A robot's gripper has a servo between its neck and the rail on which its fingers slide; this part holds all three. Datum is the neck's flange face and axis. The flange is Ø24, with a Ø8 pilot 1.5 mm high and four M2.5 threads on Ø17. The servo, 43.5 × 24 × 31 mm with upright corners of R4.2, has its shaft on the axis and reaches from x = −33 to 10.5, with M2.5 threads in its back at x = −17 and −28, y = ±8. Its lead leaves the back on the axis and goes down through the neck. The rail's underside lies 45.5 mm up. It has pockets of 6.1 × 29.1 mm, 0.8 deep, with relieved corners, centred at x = −37 and 15, each with an M3 screw from above, and they must set the rail true to the servo's pinion. Fingers pushed with 100 N load the flange with 9.9 N m. 50 a year, indoors.

The pockets call for two arms of 6 × 29 mm, and a back plate joins them: a U, milled from 6061 in one piece, so that the arms' ends stay true to the neck's pilot hole. The ends enter the pockets with 0.05 mm a side, and are tapped M3. The servo has 0.1 mm a side in its own pocket, so the pinion can stand 0.15 mm off the rail's middle. To set the gear mesh, the rail's screws are tightened only once the racks lie in it and run freely.

The back is only 3 mm thick, to keep the gripper short. The push puts 9.9 / 0.052 = 190 N into each arm, and the far one bends the back at the flange's edge with about 190 × 25 = 4.8 N m. A bare plate of 29 × 3 mm would see 110 MPa and flex. So cheeks 2.4 mm thick rise beside the servo, to 16 mm, and make the back a channel. The cheek at −y is slit over the flange, down to 5.8 mm. There the other cheek alone, 2.4 × 16 mm, would bear the 190 × 31 = 5.9 N m at the neck's screws with 58 MPa, and 6061-T6 yields at 240.

The servo drops into the pocket between them. All screws through the back are countersunk M2.5: those to the neck from inside, under the servo, and those to the servo from outside.

The model, in CadQuery:

```python
"""Gripper frame. The neck's axis is x = y = 0, and its flange face lies at z = 132.5."""

import math
import cadquery as cq

PITCH = {2: 0.4, 2.5: 0.45, 3: 0.5, 4: 0.7, 5: 0.8, 6: 1, 8: 1.25, 16: 1.5}
CLEAR = {2: 2.4, 2.5: 2.9, 3: 3.4, 4: 4.5, 5: 5.5, 6: 6.6, 8: 9}
CONE_SINK = {2: 4.8, 2.5: 6, 4: 9}  # wide enough for the largest head to lie below the face
LEAD = 0.5


def polar(r, angle):
    return r * math.cos(math.radians(angle)), r * math.sin(math.radians(angle))


def circle_of(r, angles):
    return [polar(r, a) for a in angles]


NECK_PILOT = (8, 1.5)
NECK_HOLES = circle_of(8.5, range(45, 360, 90))
FRAME_FROM, FRAME_X, FRAME_D, FRAME_ARM, FRAME_BACK = 132.5, (-40, 18), 29, 6, 3
FRAME_BEVEL, FRAME_CHEEK_TO, FRAME_SLIT = (5.5, 8.5), 148.5, (1.5, 139, -6)
FRAME_NOTCH = (171.5, 6, 1.5)  # across the edges of both arms: place, width, depth
SERVO_X = (-33, 10.5)
SERVO_D = 24
SERVO_HOLES = [(x, y) for x in (-17, -28) for y in (-8, 8)]
RAIL_FROM = 178
RAIL_KEY = 0.8
RAIL_SCREWS = [(FRAME_X[0] + FRAME_ARM / 2, 0), (FRAME_X[1] - FRAME_ARM / 2, 0)]
RAIL_THREAD = 7


def down(z):
    """A face at height z that looks up: holes on it go down."""
    return cq.Workplane("XY", origin=(0, 0, z))


def up(z):
    """A face at height z that looks down: holes on it go up."""
    return cq.Workplane(cq.Plane(origin=(0, 0, z), xDir=(1, 0, 0), normal=(0, 0, -1)))


CENTRE = [(0, 0)]
SERVO_FROM = FRAME_FROM + FRAME_BACK


def servo_seat():
    return (
        down(SERVO_FROM)
        .center(sum(SERVO_X) / 2, 0)
        .rect(SERVO_X[1] - SERVO_X[0] + 0.2, SERVO_D + 0.2)
        .extrude(FRAME_CHEEK_TO - SERVO_FROM)
        .edges("|Z")
        .fillet(4.2)
    )


(low, high), (across, along), top = FRAME_X, FRAME_BEVEL, RAIL_FROM + RAIL_KEY
width, knee, toe = FRAME_SLIT

notches = (
    down(FRAME_NOTCH[0])
    .pushPoints([((low + high) / 2, y) for y in (-FRAME_D / 2, FRAME_D / 2)])
    .box(high - low, 2 * FRAME_NOTCH[2], FRAME_NOTCH[1])
)

# the slit in the cheek at -y
slit = (
    cq.Workplane("XZ")
    .center(0, (knee + FRAME_CHEEK_TO) / 2)
    .slot2D(FRAME_CHEEK_TO - knee + width, width, 90)
    .extrude(FRAME_D)
)
slit_toe = (
    cq.Workplane("XZ")
    .center(toe / 2, knee)
    .slot2D(-toe + width, width)
    .extrude(FRAME_D)
)

frame = (
    cq.Workplane("XZ")
    .polyline([
        (low + across, FRAME_FROM),
        (high - across, FRAME_FROM),
        (high, FRAME_FROM + along),
        (high, top),
        (high - FRAME_ARM, top),
        (high - FRAME_ARM, FRAME_CHEEK_TO),
        (low + FRAME_ARM, FRAME_CHEEK_TO),
        (low + FRAME_ARM, top),
        (low, top),
        (low, FRAME_FROM + along),
    ])
    .close()
    .extrude(FRAME_D / 2, both=True)
    .cut(servo_seat())
    .cut(notches)
    .cut(slit)
    .cut(slit_toe)
)

frame = (
    frame.copyWorkplane(up(FRAME_FROM))
    .pushPoints(CENTRE)
    .cskHole(NECK_PILOT[0], NECK_PILOT[0] + 2 * LEAD, 90)
    .copyWorkplane(down(SERVO_FROM))
    .pushPoints(NECK_HOLES)
    .cskHole(CLEAR[2.5], CONE_SINK[2.5], 90)
    .copyWorkplane(up(FRAME_FROM))
    .pushPoints(SERVO_HOLES)
    .cskHole(CLEAR[2.5], CONE_SINK[2.5], 90)
)

# Blind threads: the core hole goes two pitches further.
frame = (
    frame.copyWorkplane(down(top))
    .pushPoints(RAIL_SCREWS)
    .hole(3, RAIL_THREAD)
    .copyWorkplane(down(top))
    .pushPoints(RAIL_SCREWS)
    .hole(3 - PITCH[3], RAIL_THREAD + 2 * PITCH[3])
)

result = frame
```
